Forty times a year we need the front and side walls of a small cabinet through which a coating track and a wafer stepper exchange 300 mm wafers. Datum: x = 0 on the cabinet's middle, y = 0 on the front face of its back plate, z = 0 on the floor.

- Floor plate: steel, 704 wide, from y = 0 to 366 and z = 40 to 52.
- Back plate: steel, 708 wide. Top plate: steel, 708 wide, underside at z = 1020.
- Two steel shelves, 704 wide and 8 kg each, hang between the side walls, with their tops at z = 620 and 790. Each has a front lip that reaches 35 down, 0.5 behind the front wall.
- Wafers lie at z = 658 and 828, centred on x = 0. The track's robot reaches in from the front and needs 450 of width, 30 below the wafer and 20 above.
- Clean room: no open seams at the front, wipeable surfaces.

Three walls in one piece leave no seam at the front corners, so I bend a single steel sheet, 2 thick, into a U. Two bends are enough, and a laser cuts the openings in the flat. Steel DC01 bends well and welds to the floor, shelves, back and top; powder coating after welding gives the wipeable surface.

The U is 708 wide outside and 704 inside, so it wraps the floor plate and takes the shelves between its sides. It stands from z = 40 to 1020, where the top plate closes it.

Each slot is 520 x 90. It starts 27 below the shelf's top and ends 25 above the wafer. The sheet's lower edge thus lies below the shelf, where the robot can't catch it, and the shelf's lip covers the gap behind with 8 of overlap. But the lip stands 0.5 behind the wall, which alone would leave an open seam along the foot of each slot and 27 up both its ends, and the brief allows none. So I have it filled after coating with a bead of polyurethane sealant, 574 long at each slot and smoothed to a fillet that wipes clean. Above the shelf, 38 stays free under the wafer. A band 80 high remains between the slots, and 94 beside them.

CAD program (CadQuery, mm):

```python
"""Interface shell, in the stepper's coordinates: the brief's datum lies at x = -700, y = 1852, z = 0."""

import cadquery as cq

SHEET = 2
FRONT = 1620
STATION_X = -700
STATION_Z = (620, 790)
PORT_Y = FRONT + 230
INTERFACE_X, INTERFACE_Y, INTERFACE_Z = (-1054, -346), FRONT + 600, (40, 1022)


def bend_radius(t):
    return t if t < 3 else 1.5 * t


def make_interface_shell():
    width = INTERFACE_X[1] - INTERFACE_X[0]
    depth = INTERFACE_Y - PORT_Y - SHEET
    height = INTERFACE_Z[1] - SHEET - INTERFACE_Z[0]
    radius = bend_radius(SHEET)

    # Sheet bent round the front and both sides, open at the back, top and bottom
    outside = (
        cq.Workplane("XY", origin=(INTERFACE_X[0], PORT_Y + SHEET, INTERFACE_Z[0]))
        .box(width, depth, height, centered=False)
        .edges("|Z and >Y")
        .fillet(radius + SHEET)
    )
    inside = (
        cq.Workplane("XY", origin=(INTERFACE_X[0] + SHEET, PORT_Y + SHEET, INTERFACE_Z[0]))
        .box(width - 2 * SHEET, depth - SHEET, height, centered=False)
        .edges("|Z and >Y")
        .fillet(radius)
    )
    shell = outside.cut(inside)

    # Wafers come from the coater through the upper slot and leave through the lower.
    # After coating, sealant fills the seam between each slot's edge and the shelf's lip
    for z in STATION_Z:
        window = (
            cq.Workplane("XZ", origin=(STATION_X, INTERFACE_Y, z + 18))
            .rect(520, 90)
            .extrude(SHEET)
            .edges("|Y")
            .fillet(3)
        )
        shell = shell.cut(window)
    return shell


result = make_interface_shell()
```
